A pallet shuttle's deck rises 26 mm on cranks. Four upright rods under it keep it from moving sideways. Design the housing that guides one rod. Heights are from the frame's floor.

- The rod is 20 mm in diameter, and its axis stands 27.5 mm from the face of a steel wall that the housing joins.
- With the deck down, the rod's lower end is at 7 mm and the deck beam's underside at 108. With it up, the rod's end is at 33.
- The rod runs in two lined bushes, 20 x 23 x 20 mm, with a wiper, 20 x 26 x 4 mm, at each mouth.
- Side force about 400 N, a quarter of what a 1,500 kg pallet gives at 1 m/s².
- The wall belongs to a welded frame that can be 1 mm out; all four rods must still run freely.
- Cold store, -25 °C. 1,200 a year.

The rod has to stay in both bushes over the whole stroke. Between its raised end at 33 mm and the beam at 108 there are 75 mm, and the block takes 64 of them.

It is a length of 35 x 45 mm flat bar in S355, sawn off and welded to the wall. The 45 mm side puts the rod's axis 27.5 mm from the wall and leaves 17.5 beyond it, so no bracket is needed.

The bushes sit behind the wipers with their middles 36 mm apart, which resists tilting. Their 23 mm seat leaves 6 mm of steel at the sides, and the wipers' 26 mm mouths leave 4.5. A 0.5 mm chamfer leads each bush in.

The bore is cut from the solid only after the block is welded into the frame, through a jig that sets all four to 0.05 mm of their spacing. A reamer alone would follow a hole drilled earlier. Bored beforehand, it would follow the frame's 1 mm error and the rods would jam.

The part in CadQuery (millimetres):

```python
"""Guide block. The origin lies on the rod's axis at the block's lower end, 36 mm above the frame's floor; the wall is toward +Y."""

import cadquery as cq

BUSH_D = 23
BUSH_LEAD_IN = 0.5
GUIDE_L = 64
WIPER_D = 26
WIPER_W = 4
GUIDE_BLOCK = (35, 45)
GUIDE_REACH = 27.5


def turned(profile):
    points = [(d / 2, z) for d, z in profile]
    return cq.Workplane("XZ").polyline(points).close().revolve(360, (0, 0, 0), (0, 1, 0))


def bush_seat(bottom):
    """For two bushes, with a wiper's seat at each mouth."""
    mouth = [(0, 0), (WIPER_D, 0), (WIPER_D, WIPER_W), (BUSH_D + 2 * BUSH_LEAD_IN, WIPER_W), (BUSH_D, WIPER_W + BUSH_LEAD_IN)]
    return turned([(d, bottom + z) for d, z in mouth] + [(d, bottom + GUIDE_L - z) for d, z in reversed(mouth)])


block = (
    cq.Workplane("XY")
    .box(*GUIDE_BLOCK, GUIDE_L, centered=(True, False, False))
    .translate((0, GUIDE_REACH - GUIDE_BLOCK[1], 0))
    .cut(bush_seat(0))
)

result = block
```
